On our projector a green filter sits in front of the condenser lens. Operators take it off for high magnifications and put it back, several times a day, by hand and without tools. Design its holder.

The glass is a disc, 74 mm in diameter and 2 mm thick, and will be cemented in. A beam 64 mm across must pass untouched. The holder screws into a fixed aluminium ring with an M77×0.75 thread, 5 mm deep. The ring's face is the datum, and about 35 mm in front of it is free, but for the heads of the ring's two M4 cap screws: they are 7 mm across, stand 4 mm proud of the face and lie on a 96 mm circle, above and below the beam. The glass absorbs light and may run 60 °C hotter than its holder.

It will be dropped now and then, and laid on the bench. Stray reflections near the beam are unwelcome. 200 a year.

The holder is one turned ring. Behind the datum is the M77×0.75 thread, with a 2 mm undercut at the shoulder so that it screws home flat. That leaves 3 mm of thread. It sits at the far end, and the ring is threaded over its full 5 mm, so with the 0.5 mm chamfer the holder must travel 4.5 mm to come free: six turns by hand.

In front is a rim 81 mm in diameter and 5 mm wide, for the fingers. The glass lies in a seat 3 mm deep, so its face is 1 mm below the rim and does not touch the bench when the holder is laid down.

The seat is 74.4 mm in diameter. At 60 °C hotter the glass grows by only about 0.04 mm, so the 0.2 mm all round is ample and leaves room for cement. A lip carries the outer 1.5 mm of the glass and leaves an opening of 71 mm, clear of the 64 mm beam.

Aluminium 6061 is light in the hand and matches the ring. It is cut from thick tube and anodised black against reflections.

CAD program (CadQuery, mm):

```python
"""Filter mount."""

import cadquery as cq

RELIEF = 2
FILTER_THREAD, FILTER_PITCH, FILTER_RING_T = 77, 0.75, 5
GREEN_D, GREEN_Z = 74, (2, 4)  # the filter glass in its mount
HOT_PLAY = 0.2


def bore(d, span):
    return cq.Workplane("XY", origin=(0, 0, span[0])).circle(d / 2).extrude(span[1] - span[0])


def undercut(thread, pitch, z):
    """The relief of an outside thread, from z upward."""
    return (
        cq.Workplane("XY", origin=(0, 0, z))
        .circle(thread / 2)
        .circle(thread / 2 - 0.75 * pitch)
        .extrude(RELIEF)
    )


crest, inside = FILTER_THREAD / 2, GREEN_D / 2 - 1.5
part = (
    cq.Workplane("XZ")
    .moveTo(inside, -FILTER_RING_T)
    .lineTo(crest - 0.5, -FILTER_RING_T)
    .lineTo(crest, 0.5 - FILTER_RING_T)
    .lineTo(crest, 0)
    .lineTo(crest + 2, 0)
    .lineTo(crest + 2, 5 - 0.5)
    .tangentArcPoint((crest + 2 - 0.5, 5), relative=False)
    .lineTo(inside, 5)
    .close()
    .revolve(360, (0, 0, 0), (0, 1, 0))
    .cut(undercut(FILTER_THREAD, FILTER_PITCH, -RELIEF))
    .cut(bore(GREEN_D + 2 * HOT_PLAY, (GREEN_Z[0], 5)))
)

result = part
```
